Two upright supports hold the beam of a small gantry above a 14 mm steel deck. From the middle of the foot, with y rearward, the deck has M10 clearance holes at y = ±55 and 5 mm dowel holes at y = ±25; screws from below reach 21 mm in. The beam's back lies at y = −75 from z = 360 to 540. Its M8 screws, at z = 380, 450 and 520, reach 15 mm in, and a 5 mm dowel locates it at z = 415. A peak thrust of 540 N per support acts across, along the beam, and may bend the support by 0.15 mm at most. A sheet stands 38 mm outboard, and cables run 85 mm behind the middle. Make 400 a year.

Sideways stiffness decides the thickness. The support is held at the deck and by the beam, with 360 mm free between. For a 30 × 150 mm section of 6061, 540 × 360³ / (12 × 69,000 × 337,500) gives 0.09 mm. At 20 mm thick it would be 0.30 mm and fail.

I start from aluminium flat bar, face and square it to 30 × 150 × 540 mm, then drill, tap and ream in a jig. A plain bar needs no weld that could distort it, and the squared foot and front edge set the beam upright.

The 150 mm depth gives the foot screws 110 mm of spread against the load hanging in front. Threads are 23 mm deep for M10 and 17 mm for M8, 2 mm beyond the screw ends. Three reamed holes, 12 mm deep, hold the pressed dowels. Anodising is masked from the fits.

CAD program (OpenSCAD, mm):

```openscad
// Column.

$fn = 96;

DECK_Z = 690;
COLUMN_Y = [600, 750];
COLUMN_T = 30;
COLUMN_SCREW = 55;
COLUMN_PIN = 25;
BEAM_Z = [1050, 1230];
BEAM_SCREW_ZS = [1070, 1140, 1210];
BEAM_PIN_Z = 1105;
PITCH = [[3, 0.5], [4, 0.7], [5, 0.8], [6, 1], [8, 1.25], [10, 1.5], [12, 1.75], [16, 2]];
PRESS_D = 4.97;
BOTH = [-1, 1];
eps = 0.01;

// Blind hole that ends in the drill's point.
module drilled(d, depth) {
    rotate_extrude()
        polygon([
            [0, -eps],
            [d / 2, -eps],
            [d / 2, depth],
            [0, depth + d / 2 * tan(20)]
        ]);
}

// Blind thread, drilled three pitches deeper.
module tapped(m, depth) {
    pitch = lookup(m, PITCH);
    drilled(m - pitch, depth + 3 * pitch);
    translate([0, 0, -eps])
        cylinder(d = m, h = depth + eps);
}

module column() {
    deep = COLUMN_Y[1] - COLUMN_Y[0];
    difference() {
        translate([-COLUMN_T / 2, -deep / 2, 0])
            cube([COLUMN_T, deep, BEAM_Z[1] - DECK_Z]);

        for (s = BOTH)
            translate([0, s * COLUMN_SCREW, 0])
                tapped(10, 23);
        for (z = BEAM_SCREW_ZS)
            translate([0, -deep / 2, z - DECK_Z])
                rotate([-90, 0, 0])
                    tapped(8, 17);
        for (s = BOTH)
            translate([0, s * COLUMN_PIN, 0])
                drilled(PRESS_D, 12);
        translate([0, -deep / 2, BEAM_PIN_Z - DECK_Z])
            rotate([-90, 0, 0])
                drilled(PRESS_D, 12);
    }
}

column();
```
